Every servo motor needs a plate for its ratings and serial number, 20,000 a year. It goes on a flat of painted aluminium on top of the housing. Measured from the flat's front left corner, the free area is 52 mm wide, between two cooling grooves, and 34 mm long, up to the foot of a connector stand.

The surface gets warm, up to 90 °C, and is sprayed with coolant and wiped with oily rags. The data is printed at final test, so the part arrives blank. It must not lift at the corners, and it must go on by hand without tools.

The flat is 52 x 34 mm. A label of 50 x 29 fills most of it, leaving at least 1 mm to each groove and 5 mm of play along the housing for placing it by hand. An edge that overhung a groove would catch the rag.

I use self-adhesive polyester film, 0.1 mm thick. It stands coolant, oil and 90 °C, and being so thin it offers little edge to peel. The corners are rounded to 1.5 mm for the same reason, since a sharp corner lifts first. A steel-rule die cuts the outline from the roll in one stroke, and the face stays blank for the printer.

The part in CadQuery (millimetres):

```python
"""Rating label. The origin is the middle of its adhesive side, not the flat's front left corner; X runs across the housing, Y rearward and Z up."""

import cadquery as cq

LABEL_W = 50
LABEL_L = 29
LABEL_T = 0.1

result = (
    cq.Workplane("XY")
    .box(LABEL_W, LABEL_L, LABEL_T, centered=(True, True, False))
    .edges("|Z")
    .fillet(1.5)
)
```
